When a carton sleeve is pushed square on a table, something has to stop its rear side. That stop is this part.

Datum: the carton's lower front corner at its bottom crease; x along the carton, y rearward, z up from the table.

- Stop face parallel to x, adjustable from y 40 to y 100 by hand tools.
- Table threads: M6 at (35, 115) and (110, 115).
- A head comes down to z 25 on the narrowest carton.
- A folding finger sweeps past the left end, up to x −4.
- Columns of 30 mm stand at (30, 220) and (130, 220).
- A jammed carton can push with 196 N.
- Cartons are 60–170 long in x; 135 is the usual size.
- Yearly need: 60.

A stop face with an adjustable foot is an angle, so I fold one from 2 mm 304 sheet. Card slides on it without marking, and it needs no coating.

The upright is 22 mm high, 3 mm under the head on the narrowest carton. It runs from x 5 to 140, which keeps 9 mm from the finger and backs all but the first 5 mm of the usual carton.

The foot is 87 mm long overall. Two slots, 6.6 wide with 60 mm of travel, lie over the table's threads and take the face from y 40 to 100. At the far setting the foot ends at y 187, still 18 mm short of the columns.

With 196 N at the top edge the fold carries 4.3 N m. Over 135 × 2 mm that is about 48 MPa, so thicker sheet isn't needed.

The part in FreeCAD (millimetres):

```python
"""Rear wall."""

import math

import FreeCAD as App
import Part
from FreeCAD import Vector

CARTON_H = 135
CARTON_L = 70
TOOL_T = 2
WALL_BOLTS, WALL_TRAVEL = [(35, 115), (110, 115)], 60
CLEAR = {3: 3.4, 4: 4.5, 5: 5.5, 6: 6.6, 8: 9, 10: 11}
X = Vector(1, 0, 0)
Z = Vector(0, 0, 1)


def bent_section(x, y, height, end, t):
    """Section of an L-shaped sheet, t thick, standing at y and running along the floor to end; the inner radius is t."""
    bend = 2 * t  # outer radius, and height of the bend's centre
    yc = y + bend

    def on_bend(r):
        d = r * math.sqrt(0.5)
        return Vector(x, yc - d, bend - d)

    outer = [Vector(x, y, height), Vector(x, y, bend), Vector(x, yc, 0), Vector(x, end, 0)]
    inner = [Vector(x, end, t), Vector(x, yc, t), Vector(x, y + t, bend), Vector(x, y + t, height)]
    edges = [
        Part.LineSegment(outer[0], outer[1]).toShape(),
        Part.Arc(outer[1], on_bend(bend), outer[2]).toShape(),
        Part.LineSegment(outer[2], outer[3]).toShape(),
        Part.LineSegment(outer[3], inner[0]).toShape(),
        Part.LineSegment(inner[0], inner[1]).toShape(),
        Part.Arc(inner[1], on_bend(t), inner[2]).toShape(),
        Part.LineSegment(inner[2], inner[3]).toShape(),
        Part.LineSegment(inner[3], outer[0]).toShape(),
    ]
    return Part.Face(Part.Wire(edges))


def slot(x, y, travel, width):
    """Slot along y, centred on x, y, with travel between the centres of its ends."""
    r = width / 2
    y0, y1 = y - travel / 2, y + travel / 2
    edges = [
        Part.LineSegment(Vector(x + r, y0, 0), Vector(x + r, y1, 0)).toShape(),
        Part.Arc(Vector(x + r, y1, 0), Vector(x, y1 + r, 0), Vector(x - r, y1, 0)).toShape(),
        Part.LineSegment(Vector(x - r, y1, 0), Vector(x - r, y0, 0)).toShape(),
        Part.Arc(Vector(x - r, y0, 0), Vector(x, y0 - r, 0), Vector(x + r, y0, 0)).toShape(),
    ]
    return Part.Face(Part.Wire(edges))


wall = bent_section(5, CARTON_L, 22, WALL_BOLTS[0][1] + WALL_TRAVEL / 2 + 12, TOOL_T).extrude(X * CARTON_H)
for x, y in WALL_BOLTS:
    wall = wall.cut(slot(x, y, WALL_TRAVEL, CLEAR[6]).extrude(Z * TOOL_T))

result = wall
Part.show(result)
```
